A lever outside a cabinet turns the switch inside through this part. Distances start at the shoulder of the switch's stub.

- Stub: 16.3 mm long, with four lobes reaching 11.2 mm from the axis (front, rear, up, down) and hollows at 7.1 mm. The rear lobe is flat at 9.35 mm; the front one has an M4 thread at 5.5 mm.
- Lever's plug: its flange crosses the axis at 57.75 mm, top leaning 11° outward. Its shank reaches 18 mm back, with 10.85 mm lobes midway between the stub's, hollows at 7.3 mm, and a 5 mm hole, 1.5 mm deep, in the rear hollow, 11 mm from the flange.
- Cabinet wall: coaxial 32 mm hole, outer face at 36.75 mm. This part, lever attached, withdraws outward through it.
- Load: 150 N on the lever, 140 mm off the axis and 92 mm out.
- It fits the stub in one position only.
- 50,000 a year.

The lever's 150 N at 140 mm makes 21 Nm. A 26 × 2 mm tube of S355 steel carries that easily: round the flutes' 340 mm² the shear is 21,000/(2 × 340 × 2) = 15 MPa. It is sawn, with the far end mitred at 11° to meet the flange, and zinc plated.

Both ends are pressed into four flutes, which pass the torque by their shape. Their girth is within 2% of the round tube's, so the wall bends and hardly stretches. Between them the model's waist is drawn 25 mm round; the real tube stays about 26 mm there, which still clears the wall hole by 3 mm.

The plug slips into the bore while it is still round. The flutes are then pressed onto it, and a dimple in its rear hole keeps it from pulling out.

The switch end keeps 0.15 mm of clearance at the stub's flanks, so the handle slides off. Its rear lobe is flat like the stub's, which allows one position only. In front, a 4.5 mm hole with a flat seat takes the M4 screw. At 27 mm over the lobes, the tube clears the wall hole by 2.5 mm all round.

The model, in build123d:

```python
"""Tube."""

from math import cos, radians, sin, sqrt
from build123d import *

PITCH = 37.5
PLAY = 0.1
END_L = 31.25
END_X = PITCH + END_L
STUD_HOLE = 4.5
RING_L = 4
TUBE_D, TUBE_WAIST, TUBE_WALL = 26, 25, 2
TUBE_X, FLANGE_X = END_X + RING_L + 0.5, 131
TUBE_L = FLANGE_X - TUBE_X
FLUTES = (13.5, 5.5, 4)  # reach of the lobes, their radius, radius of the hollows
SOCKET_L, PLUG_L, BLEND = 16.5, 18, 2
FLAT_Y, FLAT_L, FLAT_RUN = 11.5, 13, 6  # the rear lobe is flat, so that the handle goes on one way only
CROSS_X = TUBE_X + 5.5
CROSS_SEAT, CROSS_SEAT_D = FLUTES[0] - 0.5, 9.5  # the crest is pressed flat under the washer
MOUTH = 0.5
DIMPLE_D, DIMPLE_X, DIMPLE_Y = 5, 11, 5.8  # behind, the tube is dimpled into a hole of the plug
SPLAY = 11
MITRE = Plane.YZ.rotated((0, SPLAY, 0))


def across(x):
    """The plane square to the shaft at x; its own axes are y and z."""
    return Plane.YZ.offset(x)


def polar(r, angle):
    return Vector(r, 0).rotate(Axis.Z, angle)


def clover(reach, lobe, hollow, inset=0, turn=0):
    """Four round lobes with round hollows between them."""
    side = (reach - lobe) * sin(radians(45))
    out = side + sqrt((lobe + hollow) ** 2 - side**2)
    centre = Vector(reach - lobe, 0)
    p = centre + (polar(out, 45) - centre).normalized() * (lobe - inset)
    points = [Vector(p.X, -p.Y), Vector(reach - inset, 0), p, polar(out - hollow - inset, 45), Vector(p.Y, p.X)]
    with BuildSketch() as outline:
        with BuildLine():
            for quarter in range(4):
                turned = [q.rotate(Axis.Z, turn + 90 * quarter) for q in points]
                ThreePointArc(*turned[:3])
                ThreePointArc(*turned[2:])
        make_face()
    return outline.sketch


def socket_outline(inset):
    """The flutes by which the tube sits on the stub."""
    with BuildSketch() as outline:
        add(clover(*FLUTES, inset))
        split(bisect_by=Plane.YZ.offset(FLAT_Y - inset), keep=Keep.BOTTOM)
    return outline.sketch


def fluted_bar(inset):
    """The tube's outside or inside: fluted at both ends, the flutes 45 degrees apart, and round between."""
    start, end = SOCKET_L, TUBE_L - PLUG_L
    waist = Face(Wire([CenterArc((0, 0), TUBE_WAIST / 2 - inset, 45 * (n - 0.5), 45).edge() for n in range(8)]))
    socket, crimp = clover(*FLUTES, inset), clover(*FLUTES, inset, 45)
    sections = ((start, socket), (start + BLEND, socket), ((start + end) / 2, waist), (end - BLEND, crimp), (end, crimp))
    with BuildPart() as bar:
        loft([across(x) * section for x, section in sections])
        ends = bar.faces().filter_by(Plane.YZ).sort_by(Axis.X)
        extrude(ends[0], amount=SOCKET_L)
        extrude(ends[-1], amount=2 * PLUG_L)
        with BuildSketch():
            flat = FLAT_Y - inset
            Polygon((0, flat), (FLAT_L, flat), (FLAT_L + FLAT_RUN, flat + TUBE_WALL + 1), (0, flat + TUBE_WALL + 1), align=None)
        extrude(amount=TUBE_D, both=True, mode=Mode.SUBTRACT)
    return bar.part


mouth = [across(0) * socket_outline(TUBE_WALL - MOUTH), across(MOUTH) * socket_outline(TUBE_WALL)]
with BuildPart() as tube:
    add(fluted_bar(0))
    add(fluted_bar(TUBE_WALL), mode=Mode.SUBTRACT)
    loft(mouth, mode=Mode.SUBTRACT)
    split(bisect_by=MITRE.offset(TUBE_L * cos(radians(SPLAY))), keep=Keep.BOTTOM)
    with Locations(Plane.XZ.offset(FLUTES[0]) * Pos(CROSS_X - TUBE_X)):
        CounterBoreHole(STUD_HOLE / 2, CROSS_SEAT_D / 2, FLUTES[0] - CROSS_SEAT, FLUTES[0])
    with BuildSketch(Plane.XZ.offset(-DIMPLE_Y - PLAY)):
        with Locations((TUBE_L - DIMPLE_X, 0)):
            Circle((DIMPLE_D - PLAY) / 2)
    extrude(amount=-1.5 * TUBE_WALL)
    with BuildSketch(Plane.XZ.offset(-DIMPLE_Y - TUBE_WALL)):
        with Locations((TUBE_L - DIMPLE_X, 0)):
            Circle((DIMPLE_D - 1) / 2)
    extrude(amount=-TUBE_D, mode=Mode.SUBTRACT)

result = tube.part
```
